Five of these rings stand on each other in a turbo pump's housing and hold thin bladed discs between the rotor's rows. Heights are from the face by which a ring presses on what is below it.
- Stages repeat every 8 mm. Between two rings lies a bladed disc, 0.4 mm thick and 71 mm across, in two loose halves that the rings must keep in place.
- The lowest ring stands on a 71.04 mm round that is free for 2.3 mm downward.
- Housing bore: 75 mm. Rotor: 67.2 mm across, at 80,000 rpm.
- On the top ring a wave spring, 71.3 mm inside and 74.7 mm outside, pushes down with 150 N at 2.3 mm height. It bears on a ledge of the housing at 8 mm.
- Air let in to vent the pump arrives outside the rings and must get through to the rotor.
- Vacuum, washed parts.
- One design for all five places, 2,500 a year.

The ring sets the spacing, centres its neighbours and traps the loose halves. I turn it from 6061-T6 tube.

From its pressing face to its top is 7.6 mm, which with a 0.4 mm disc makes the 8 mm stage. The 68 mm bore leaves 0.4 mm round the rotor. The outside is 74.8 mm, to slide into the housing.

At the top is a spigot, 71.04 mm across and 1.9 mm high; at the bottom a skirt of 71.1 mm bore, equally deep. The skirt goes over the disc's halves and the spigot below, so the halves can't move apart. It ends 0.4 mm above the shoulder of the ring below, so the spring's 150 N passes through the discs' rims and clamps them. On the top ring the same shoulder leaves the 2.3 mm that the spring needs.

A notch 3 mm wide cuts the skirt and goes 1 mm higher than the pressing face. Vent air enters there, over the disc's rim.

The model, in CadQuery:

```python
"""Spacer ring."""

import cadquery as cq

PRESS = 0.04
STACK_D = 75
NEST_D = 71
NEST = 1.9
STACK_BORE = 68
VENT_NOTCH = (3, 1)
ROW_PITCH = 8
STATOR_T = 0.4

top = ROW_PITCH - STATOR_T

spigot = cq.Workplane("XY").circle((NEST_D + PRESS) / 2).extrude(top)
socket = cq.Workplane("XY").circle((NEST_D + 0.1) / 2).extrude(-NEST)
stack_bore = cq.Workplane("XY").circle(STACK_BORE / 2).extrude(top)
vent = cq.Workplane("XY", origin=(-NEST_D / 2, 0, -NEST)).box(
    10, VENT_NOTCH[0], NEST + VENT_NOTCH[1], centered=(True, True, False)
)

ring = (
    cq.Workplane("XY", origin=(0, 0, -NEST))
    .circle((STACK_D - 0.2) / 2)
    .extrude(top)
    .union(spigot)
    .cut(socket)
    .cut(stack_bore)
    .cut(vent)
)

result = ring
```
